In a self-driving shopping cart, two pillars carry the front of the deck, on which the scale and basket stand.

What the pillar has to do:
- Stand on a 4 mm steel bracket and hold the deck's underside 163 mm above it.
- Take an M6 screw from each end, on one axis; the lower reaches 12 mm in, the upper 13 mm.
- Carry 350 N down, if the load sits over one pillar, and 100 N sideways at the deck when a bumper is hit.
- Keep clear of the bracket's outer edge, which starts to bend upward 11 mm from the axis.
- Work indoors, where the floor is washed.

Needed: 120 a year.

The sideways load governs. With both ends clamped, 100 N over 163 mm bends each end with 100 × 163/2 = 8.2 N·m. A 16 mm round bar, less its chamfer and M6 hole, has about 320 mm³ there, so the stress is 25 MPa. The straight load adds only about 2 MPa. An 8 mm radius also stays on the flat of the bracket, 3 mm short of the bend.

I turn the post from aluminium 6061-T6 bar. Both ends are faced, because their distance sets the deck's height and their squareness keeps the post upright. Each end has an M6 thread 15 mm deep, so neither screw bottoms before it clamps. The two ends are alike and the post fits either way up. A 0.5 mm chamfer takes the burr off each rim. Anodising protects it from damp.

The model, in build123d:

```python
"""Short post."""

from build123d import *

DECK_Z = 323
BRACKET_T = 4
BRACKET_Z = 156
BRACKET_TOP = BRACKET_Z + BRACKET_T
POST_D = 16
POST_THREAD = 15
PITCH = {3: 0.5, 4: 0.7, 6: 1, 8: 1.25, 10: 1.5}
EDGE_BREAK = 0.5


def rod(d, start, way, length):
    return Solid.make_cylinder(d / 2, length, Plane(start, z_dir=way))


def turn(profile):
    """Revolves a list of diameters and heights about z."""
    with BuildSketch(Plane.XZ) as half:
        Polygon(*[(d / 2, z) for d, z in profile], align=None)
    revolve(half.sketch, Axis.Z)


def tap(size, depth, start, way):
    """A blind thread, with three pitches of drilled hole under it."""
    remove(rod(size, start, way, depth), rod(size - PITCH[size], start, way, depth + 3 * PITCH[size]))


def remove(*shapes):
    add(shapes, mode=Mode.SUBTRACT)


def post_profile(length):
    return [(POST_D - 1, 0), (POST_D, EDGE_BREAK), (POST_D, length - EDGE_BREAK), (POST_D - 1, length)]


length = DECK_Z - BRACKET_TOP

with BuildPart() as pillar:
    turn([(0, 0), *post_profile(length), (0, length)])
    tap(6, POST_THREAD, (0, 0, 0), (0, 0, 1))
    tap(6, POST_THREAD, (0, 0, length), (0, 0, -1))

result = pillar.part
```
